A spray hose runs under four of the drone's arms, out to the nozzles. Propeller wash would make it flap, so it needs holding about halfway along the outer arm.

The arm there is a smooth carbon tube, 30 mm outside, which must not be drilled or scratched. The hose is 8 mm outside and should hang directly below the tube without rubbing on it. When the arm folds, the hose has to slide lengthwise through whatever holds it. The part can be put on from the tube's free end before the motor is mounted, and should then stay where it is pushed. It will see sun, pesticide and rinsing water. Four a machine, 12,000 a year.

The tube may not be drilled or scratched, so I hold on by stretch: a soft ring, moulded in EPDM for sun and spray.

Its bore is 29.1 mm, 3% under the tube, and the wall is about 2.5 mm. It can be pushed along by hand and then stays by friction, with no screw or strap.

A second, smaller ring hangs below. Here the fit is the opposite: 8.4 mm for an 8 mm hose, so the hose slides when the arm folds. The centres are 22 mm apart, which leaves 3 mm between hose and tube. At that distance the two rings run into each other, and their joint is 6.4 mm wide at its narrowest. The 5 mm web in the model lies wholly inside it and adds nothing.

The clip is 8 mm long, and the outline is the same all the way through. It is compression moulded in a simple two-part mould.

The model, in OpenSCAD:

```openscad
// Arm hose clip. The origin is on the tube's axis, which is z; +x points down, to the hose.

$fn = 96;

STRETCH = 0.97;  // a rubber bore against what it grips
TUBE_D = 30;
HOSE_D = 8;
HOSE_DROP = -22;
tube = TUBE_D;
held = HOSE_D + 0.4;
reach = -HOSE_DROP;

linear_extrude(8)
    difference() {
        union() {
            circle(tube / 2 + 2);
            translate([0, -5 / 2]) square([reach, 5]);
            translate([reach, 0]) circle(held / 2 + 2);
        }
        translate([reach, 0]) circle(held / 2);
        circle(STRETCH * tube / 2);
    }
```
